- One of two upright posts that guide a sliding carrier inside an instrument's lid.
- Datum: the top face of a 2 mm steel bracket on which the post stands, z up.
- Fixing from below: an M3 x 8 screw through the bracket.
- Acetal sleeve on the carrier: bore 6.3 mm across its narrow way, 26 mm long. It spans z 36.5 to 62.5 at the top of its travel and goes 19.5 mm down.
- A return spring, 7.2 mm inside, stands round the post below the sleeve.
- The sleeve must stay guided over its whole length.
- Load: a tipping couple of up to 1 N m from the sleeve.
- Room above: a sloping cover, at its lowest z 67.
- Warm, to about 100 °C; greased sleeves are not wanted.
- 3,000 a year.

An ungreased acetal sleeve wants a smooth, rustless surface, so the post is 6 mm ground stainless bar, left as ground and worked only at its ends.

The length follows from the sleeve. At the top of its travel it reaches z 62.5; the post is 63 mm long with a 0.4 mm chamfer, so the full diameter just covers the sleeve. The chamfer leads the sleeve on at assembly.

The foot is tapped M3. The screw enters 6 mm beyond the bracket, the thread is 7.5 mm deep and the drilled hole 9.5 mm. That hollow end is the weakest section: 1,000 N mm on 19.9 mm³ gives 50 MPa, low for this steel. The couple also tries to lift the foot over its edge, 3 mm from the screw, which takes about 330 N, so the M3 screw must be properly tightened.

The spring has 0.6 mm of clearance all round.

The model, in CadQuery:

```python
"""Guide post."""

import cadquery as cq

POST_ROD = 6
POST_L = 63
CHAMFER = 0.4
POST_THREAD = 7.5
POST_HOLE = 9.5

r = POST_ROD / 2

result = (
    cq.Workplane("XZ")
    .polyline([
        (1.5, 0),
        (r, 0),
        (r, POST_L - CHAMFER),
        (r - CHAMFER, POST_L),
        (0, POST_L),
        (0, POST_HOLE + 0.75),
        (1.25, POST_HOLE),
        (1.25, POST_THREAD),
        (1.5, POST_THREAD),  # M3
    ])
    .close()
    .revolve(360, (0, 0, 0), (0, 1, 0))
)
```
